Two of these line the flat plastic jaws of a classroom gripper and hold 0.15 kg by friction, with 3 N on each jaw and 15 N now and then. Each jaw face is 27 mm long and 18.6 mm high, with its long edges rounded by 0.4 mm; the bare faces stand 38.6 mm apart at the tips when open and must still admit 28 mm work, and they close to 5.3 mm at the tips and 6.0 mm at the roots, where the linings should pinch a sheet of paper although play lets each jaw give way by about 0.5 mm. The yearly need is 20,000.

Thickness is the real choice. Two pads must more than fill the closed gap at the tips, 5.3 mm plus 1.0 mm of play, yet leave 28 mm when open, so each may be between 3.2 and 5.3 mm. At 3.5 mm, each is squeezed by nearly 0.4 mm on paper, and the open gap is 31.6 mm.

Foam gives way to uneven work and spreads the load: 3 N over 27 x 18.6 mm is only 6 kPa. The pad covers the whole face, out over its rounded edges. It is a plain flat blank with 0.5 mm corners, cut from self-adhesive strip on a steel-rule die, one per stroke, and needs no separate glue.

CAD program (build123d, mm):

```python
"""Jaw pad."""

from build123d import *

PAD_LENGTH, PAD_HEIGHT, PAD_THICK, PAD_CORNER = 27, 18.6, 3.5, 0.5

with BuildPart() as pad:
    with BuildSketch():
        RectangleRounded(PAD_LENGTH, PAD_HEIGHT, PAD_CORNER)
    extrude(amount=PAD_THICK)

result = pad.part
```
